Under the belly of a catapult-launched aircraft, this part rests on one flat cradle track, 25 mm wide and centred 100 mm right of the aircraft's centreline, anywhere between 150 and 460 mm aft of the nose. Hatch edges at 86 and 114 mm from the centreline limit its width. A 3 mm parachute cord comes out of a mouth 42 mm long and 11.4 mm wide, flush with the belly at 370 mm aft of the nose, and runs aft along the same line; the track must never press on it, and it must rip free downwards when the canopy opens. The skid carries up to 75 N, slides off the track at launch, and is needed 30 times a year.

The track and the cord want the same line, so I hold the belly and its cord clear above the track. Two rails, each 2.3 mm wide, stand 6 mm out from the belly, with a 0.8 mm floor between them. That leaves a groove 12.4 mm wide and 5.2 mm deep, in which the 3 mm cord lies out of the track's reach and can leave freely downwards.

The whole skid is 17 mm wide and 290 mm long, between the two hatch edges. The floor is cut away over 42.8 mm so that the cord's mouth stays open. At both ends the rails slope at 15° down to 1.5 mm, so no square end catches on the track.

The load is light. The rails follow the curved belly, so a flat track bears on only part of their length. The belly also rises outward, by about 12° here, which puts the outer rail 3 mm higher than the inner one: a level track bears on the inner rail alone, and at first on its edge. That edge yields at about 45 N/mm² until 75 / 45 = 1.7 mm² carries the load, a flat some 0.1 mm wide and 17 mm long, which does no harm. Once 1 × tan 12° = 0.2 mm has worn off, the flat is 1 mm wide, and even over only 20 mm of length the 75 N makes just 75 / (20 × 1) = 3.8 N/mm², which nylon bears easily. Nylon slides well and wears slowly. Sintering gives the skid the belly's curve directly, which a straight milled or extruded strip would not have.

CAD program (build123d, mm):

```python
"""Right skid."""

import math
from bisect import bisect
from functools import cache
from types import SimpleNamespace as Sizes
from build123d import *

LOWER = -1
FOOT = (Align.CENTER, Align.CENTER, Align.MIN)
SECTIONS = [(0, -9, 909, 148, 16, 52), (18, -3, 908, 147, 16, 51), (36, 16, 906, 144, 15, 48), (52, 36, 903, 140, 14, 44), (69, 55, 898, 135, 13, 38),
            (94, 78, 888, 126, 11, 29), (119, 97, 876, 117, 9, 21), (168, 130, 851, 100, 5, 10), (217, 160, 825, 86, 2, 4), (266, 188, 800, 74, 1, 2),
            (323, 219, 781, 64, 0, 2), (382, 250, 777, 57, 0, 2), (454, 289, 782, 52, 0, 2), (527, 327, 793, 48, 0, 2), (600, 366, 808, 45, 0, 2),
            (700, 419, 833, 42, 0, 2), (790, 467, 858, 40, 0, 2), (878, 514, 885, 38, 0, 2), (1060, 611, 941, 34, 0, 2), (1240, 707, 996, 30, 0, 2),
            (1428, 807, 1054, 26, 0, 2)]
CAMBER, REFLEX = 0.28, 0.6  # self-stable camber line, which dips under the chord behind 60 % and trims the wing at cruising speed
CHORD_STEPS = 28
BODY_X = 320
SKIN, SHELL = 0.6, 1.0  # panel skins and body shells
GLUE = 0.15
PLAY = 0.2
WALL_X = 100
SKID = (WALL_X, 305, 17, 290)
SKID_THICK, SKID_RAIL = 1.5, Sizes(width=2.3, high=6, floor=0.8, ramp=15)
ANCHOR = Sizes(station=370, size=(11.4, 60, 41), sole=3.5, core=(42, 32), bar=15, bar_z=17, tunnel=(5, 23), lip=7.5, mouth=-1)


def smooth_curve(xs, ys):
    """A natural cubic spline through the points, as a function of x."""
    bend, sweep = [0.0] * len(xs), [0.0] * len(xs)
    for i in range(1, len(xs) - 1):
        a, b = xs[i] - xs[i - 1], xs[i + 1] - xs[i]
        pivot = 2 * (a + b) + a * sweep[i - 1]
        sweep[i], bend[i] = -b / pivot, (6 * ((ys[i + 1] - ys[i]) / b - (ys[i] - ys[i - 1]) / a) - a * bend[i - 1]) / pivot
    for i in range(len(xs) - 2, 0, -1):
        bend[i] += sweep[i] * bend[i + 1]

    @cache
    def at(x):
        i = min(max(bisect(xs, x) - 1, 0), len(xs) - 2)
        step = xs[i + 1] - xs[i]
        t = (x - xs[i]) / step
        return (1 - t) * ys[i] + t * ys[i + 1] + step ** 2 / 6 * (((1 - t) ** 3 - (1 - t)) * bend[i] + (t ** 3 - t) * bend[i + 1])
    return at


SPAN_X, *SPAN_COLUMNS = zip(*[(-x, *rest) for x, *rest in SECTIONS[:0:-1]], *SECTIONS)
lead, trail, depth, hump, tail = (smooth_curve(SPAN_X, column) for column in SPAN_COLUMNS)


def sin(degrees):
    return math.sin(math.radians(degrees))


def cos(degrees):
    return math.cos(math.radians(degrees))


def spread(first, last, steps):
    return [first + (last - first) * k / steps for k in range(steps + 1)]


def solve(rising, low, high):
    """Where a rising function passes nought."""
    for _ in range(26):
        middle = (low + high) / 2
        low, high = (low, middle) if rising(middle) > 0 else (middle, high)
    return low


def aerofoil(front, back, deep, crown, full, turn, face):
    """Station and height on a section: NACA four-digit thickness on a reflexed camber line. turn runs from 0 at the nose to 180 at the tail."""
    u = (1 - cos(turn)) / 2
    half = 5 * deep * (0.2969 * sin(turn / 2) - 0.126 * u - 0.3516 * u ** 2 + 0.2843 * u ** 3 - 0.1036 * u ** 4) + full * u ** 4 * cos(turn / 2)
    camber = CAMBER * (back - front) * (1 - crown / hump(0)) * u * (1 - u) * (REFLEX - u) + crown * sin(180 * u) ** 2
    return front + u * (back - front), camber + face * half


def skin_point(x, turn, face, out=0):
    """Station and height of a point that lies `out` beyond the inside of the skins."""
    def inside(x, turn):
        return aerofoil(lead(x) + SKIN, trail(x) - SKIN, depth(x), hump(x), tail(x), turn, face)
    (station, z), before, after, inboard, outboard = inside(x, turn), inside(x, turn - 0.01), inside(x, turn + 0.01), inside(x - 0.5, turn), inside(x + 0.5, turn)
    run = math.dist(before, after) * face
    aft, up = (before[1] - after[1]) / run, (after[0] - before[0]) / run
    reach = out * math.hypot(1, (outboard[0] - inboard[0]) * aft + (outboard[1] - inboard[1]) * up)
    return station + aft * reach, z + up * reach


def height(x, station, face, out=0):
    return skin_point(x, solve(lambda turn: skin_point(x, turn, face, out)[0] - station, 0, 180), face, out)[1]


def on_skin(x, station, face, out, surface=height):
    """A place on the surface: z points out of it, x aft."""
    def point(x, station):
        return Vector(x, -station, surface(x, station, face, out))
    aft, across = point(x, station + 1) - point(x, station - 1), point(x + 1, station) - point(x - 1, station)
    return Plane(point(x, station), aft, aft.cross(across) * face).location


def contour(x, face, out, turns=(0, 180), surface=skin_point):
    """The section's curve at x, from one turn to another."""
    steps = round(CHORD_STEPS * (turns[1] - turns[0]) / 180)
    points = [Vector(x, -station, z) for station, z in (surface(x, turn, face, out) for turn in spread(*turns, steps))]
    ends = [Vector(0, 0, points[1].Z), Vector(0, 0, -points[-2].Z)] if turns == (0, 180) and surface is skin_point else None
    return Edge.make_spline(points, ends, parameters=list(range(steps + 1)), scale=False)


def band(outer, inner):
    """Two curves, joined at their ends."""
    return Wire([outer, inner, *(Edge.make_line(outer @ end, inner @ end) for end in (0, 1) if (outer @ end - inner @ end).length > 1e-6)])


def span_steps(first, last):
    """Sections at even steps that run on past both ends."""
    step = 14 if abs(first) <= BODY_X else 45
    return [k * step for k in range(math.floor(first / step) - 1, math.ceil(last / step) + 2)]


@cache
def layer(first, last, face, outer, inner, turns=(0, 180)):
    """A layer of the upper or lower face, between two distances from the inside of the skins."""
    return Solid.make_loft([band(contour(x, face, outer, turns), contour(x, face, inner, turns)) for x in span_steps(first, last)])


BELLY_TURNS = (18, 150)


def at(x, station, z=0):
    return Pos(x, -station, z)


def patch(sketch, outer, inner, turns=BELLY_TURNS, face=LOWER):
    """The part of a layer that lies within a plan outline."""
    box = sketch.bounding_box()
    with BuildPart() as part:
        add(layer(round(box.min.X), round(box.max.X), face, outer, inner, turns))
        extrude(sketch, amount=depth(0), both=True, mode=Mode.INTERSECT)
    return part.part


@cache
def make_right_skid():
    """Two rails on a floor, for the catapult's cradle. The parachute cord's mouth opens between them. The origin is at the nose, on the centreline: x to the right, y forward, z up."""
    (x, station, width, length), rail, skin = SKID, SKID_RAIL, SHELL + GLUE
    with BuildSketch() as outline:
        with Locations((x, -station)):
            RectangleRounded(width, length, 1)
    with BuildSketch() as groove:
        with Locations((x, -station)):
            Rectangle(width - 2 * rail.width, length + 2)
    with BuildPart() as skid:
        add(patch(outline.sketch, skin + rail.high, skin))
        add(patch(groove.sketch, skin + 2 * rail.high, skin + rail.floor), mode=Mode.SUBTRACT)
        with Locations([on_skin(x, station + end * length / 2, LOWER, skin + SKID_THICK) * Rot(0, end * rail.ramp, 0) for end in (1, -1)]):  # ramps at both ends
            Box(length / 4, 2 * width, 2 * rail.high, align=FOOT, mode=Mode.SUBTRACT)
        with Locations(at(x, ANCHOR.station)):
            Box(width - 2 * rail.width, ANCHOR.core[0] + 4 * PLAY, depth(0), mode=Mode.SUBTRACT)
    return skid.part


result = make_right_skid()
```
